A small latch in a circuit breaker must fall back over the nose of its cradle after every trip, and needs a spring that pushes it forward, with a torque that hardly rises over its 15° swing because it works against tripping. The latch is 2 mm thick and turns on a pin that also carries a fixed sleeve, 6 mm in diameter and 14 mm long, beside it; measured from the pin's axis, the latch's back edge is flat 3.4 mm behind, from 4.5 to 8.5 mm up, and a fixed 4 mm pin, parallel to the first, stands 3.1 mm forward and 23.4 mm up to take the reaction. The spring has to stay within the sleeve's length apart from the part that reaches behind the latch, works at -25 to 70 °C, and is needed 100,000 times a year.

The sleeve beside the latch is a ready seat for a torsion spring. The wire is 0.65 mm spring steel, coiled to a mean diameter of 7.4 mm, which leaves 0.37 mm all round the 6 mm sleeve. About four and a half turns make it soft: 206,000 x 0.65⁴ / (64 x 7.4 x 4.5) = 17 N mm per radian, so the 15° swing adds only 4.5 N mm.

The model shows the spring in place, its toe and leg just touching the latch and the fixed pin. Wound to that shape it would have no torque at rest and would not push the latch home, so it is wound with a quarter turn more: 4.74 turns at a mean diameter of 7.0 mm, which still goes over the sleeve. It then pushes with 17 x 1.57 = 27 N mm at rest and about 31 N mm at 15°. The wire's bending stress, 32 x 31 / (π x 0.65³) = 1,150 MPa, is well below the strength of such thin spring wire, about 2,000 MPa.

The turns are 2.2 mm apart and do not rub on each other. The coil takes about 10 of the sleeve's 14 mm.

At one end the wire rises 5.3 mm and bends across behind the latch. The coil has room to slide 3 mm along the sleeve, away from the latch, and a plain toe, spanning the full 2 mm thickness and 0.5 mm more, would be off the edge after 2.5 mm. So the toe ends in a hook, turned 2 mm forward past the latch's far face, which stops the coil within 0.8 mm. The spring goes on with its toe turned back, until the hook has passed behind the latch, and the toe is then let forward. At the other end a straight leg 26 mm long passes in front of the fixed pin and runs 2.4 mm beyond its centre. When the latch is pushed back the coil opens slightly, so it cannot grip the sleeve.

The model, in build123d:

```python
"""Latch spring in its fitted shape; it is wound with a quarter turn more, to 4.74 turns at a mean diameter of 7.0."""

from math import asin, atan2, degrees, dist
from build123d import *

LEVER = (2.3, 29)
LATCH = (-13.8, 26)
OFF = 5.5
PAST_OFF = 2.5
SHOULDER_D = 4
LEVER_BACK = -8


def shifted(origin, offset, angle=0):
    """The point at an offset from the origin, the offset turned by the angle."""
    return tuple(Vector(origin) + Vector(offset).rotate(Axis.Z, angle))[:2]


def bearing(a, b):
    return degrees(atan2(b[1] - a[1], b[0] - a[0]))


STOP_PIN = shifted(LEVER, (LEVER_BACK - SHOULDER_D / 2, 22), OFF + PAST_OFF)  # the fixed pin that takes the long leg's reaction
LATCH_WIRE, LATCH_COIL_R, LATCH_COIL_PITCH, LATCH_BEND_R, LATCH_LEGS = 0.65, 3.7, 2.2, 1, (3.1, 4.3, 26)
LATCH_HOOK = 2  # turned forward past the latch's far face, so that the toe cannot slip off
LATCH_WRAP = 4 * 360 + 90 + bearing(LATCH, STOP_PIN) + degrees(asin((LATCH_COIL_R - (SHOULDER_D + LATCH_WIRE) / 2) / dist(LATCH, STOP_PIN)))

toe, short, long = LATCH_LEGS
with BuildPart() as spring:
    with BuildLine() as wire:
        heel = (-LATCH_COIL_R, short + LATCH_BEND_R)
        hook = Line((LATCH_HOOK - LATCH_COIL_R, heel[1], -toe - LATCH_BEND_R), (LATCH_BEND_R - LATCH_COIL_R, heel[1], -toe - LATCH_BEND_R))
        TangentArc(hook @ 1, (*heel, -toe), tangent=hook % 1)
        FilletPolyline((*heel, -toe), (*heel, 0), (-LATCH_COIL_R, 0, 0), radius=LATCH_BEND_R)
        coil = Helix(LATCH_COIL_PITCH, LATCH_COIL_PITCH * LATCH_WRAP / 360, LATCH_COIL_R, mode=Mode.PRIVATE).rotate(Axis.Z, 180)
        add(coil)
        Line(coil @ 1, coil @ 1 + Vector(0, -long).rotate(Axis.Z, LATCH_WRAP))
    with BuildSketch(Plane(origin=hook @ 0, z_dir=hook % 0)):
        Circle(LATCH_WIRE / 2)
    sweep(path=wire.wire())

result = spring.part
```
